Four AAA cells, 46 g together, rest on this cover, which closes the underside of a small indoor robot's battery box, 48 × 63 mm with 3 mm corners, and must come off only with a tool. Measured from the 2.2 mm cover screw's axis at the outer underside, the case's screw boss ends 1.2 mm up, its front wall's inner face is 55.6 mm ahead with three slots 3.2 × 1.7 mm through its 1.4 mm thickness (10.8 mm apart, the middle one in line with the screw, centres 2.45 mm up), its side walls end 9.3 mm up, and an inner wall 45.2 mm wide reaches down inside the cover. The cells are up to 10.5 mm thick, lie fore and aft at 10.8 mm pitch with their axes 6.5 mm up, and the same screw clamps a tail that can push up with 20 N; 20 covers are needed a year.

The cover has to carry the cells, hook in at the front and need just one screw. I make it a tray in PA12, printed from powder with its open side up; a mould makes no sense for 20.

Walls and floor are 1.2 mm. The floor then meets the boss, so the screw clamps solid material, and the side walls clear the case's inner wall by 0.2 mm. The rim stops 0.2 mm short of the case, so the seam never holds the floor off the boss.

Three ribs, 2.8 mm wide, 1.9 mm high and 44 mm long, use the space between the round cells and stiffen the floor without making the box deeper. Each ends in a tongue 1.3 mm thick and 1.4 mm long, which enters the front wall by 1.2 mm with 0.2 mm of play all round. Printed this way up, ribs and tongues run along the layers, so bending doesn't pull the layers apart.

The model, in CadQuery:

```python
"""Battery cover, as it sits in the box: z points up and the front is toward -y.
The origin is in the middle of the box's top face, so the brief's datum, the screw's axis at the underside, is at (0, 25.5, -15.5)."""

import cadquery as cq

BOX_W = 48
BOX_L = 63
BOX_H = 15.5
BOX_CORNER = 3
BOX_BOTTOM_EDGE = 2
SEAM = 6.2
WALL = 1.2
FRONT_WALL = 1.4
PLAY = 0.2
ROOM_FRONT = FRONT_WALL - BOX_L / 2
FLOOR_Z = WALL - BOX_H
CELL_PITCH = 10.8
GAP_XS = [k * CELL_PITCH for k in (-1, 0, 1)]  # between the cells
TONGUE_W = 2.8  # one in each gap between the cells
TONGUE_T = 1.3
TONGUE_L = 1.4
TONGUE_Z = -13.7
COVER_RIB_L = 44  # behind each tongue
SCREW_Y = 25.5
SCREW_HOLE = 2.4

front = ROOM_FRONT + PLAY

outside = (
    cq.Workplane("XY", origin=(0, 0, -BOX_H))
    .box(BOX_W, BOX_L, BOX_H - SEAM - PLAY, centered=(True, True, False))
    .edges("|Z")
    .fillet(BOX_CORNER)
    .faces("<Z")
    .edges()
    .fillet(BOX_BOTTOM_EDGE)
)
ahead = cq.Workplane("XY").box(2 * BOX_W, BOX_L, 4 * BOX_H).translate((0, front - BOX_L / 2, 0))

room = (
    cq.Workplane("XY", origin=(0, -BOX_CORNER, FLOOR_Z))
    .box(BOX_W - 2 * WALL, BOX_L - 2 * WALL + 2 * BOX_CORNER, BOX_H, centered=(True, True, False))
    .edges("|Z")
    .fillet(BOX_CORNER - WALL)
    .faces("<Z")
    .edges()
    .fillet(BOX_BOTTOM_EDGE - WALL)
)

# ribs that carry the cells' weight to the tongues
ribs = (
    cq.Workplane("XY", origin=(0, front, FLOOR_Z))
    .pushPoints([(x, 0) for x in GAP_XS])
    .box(TONGUE_W, COVER_RIB_L, TONGUE_Z + TONGUE_T - FLOOR_Z, centered=(True, False, False))
)

# tongues
tongues = (
    cq.Workplane("XY", origin=(0, front - TONGUE_L, TONGUE_Z))
    .pushPoints([(x, 0) for x in GAP_XS])
    .box(TONGUE_W, TONGUE_L, TONGUE_T, centered=(True, False, False))
)

screw_hole = cq.Workplane("XY", origin=(0, SCREW_Y, -BOX_H)).circle(SCREW_HOLE / 2).extrude(WALL)

result = outside.cut(ahead).cut(room).union(ribs).union(tongues).cut(screw_hole)
```
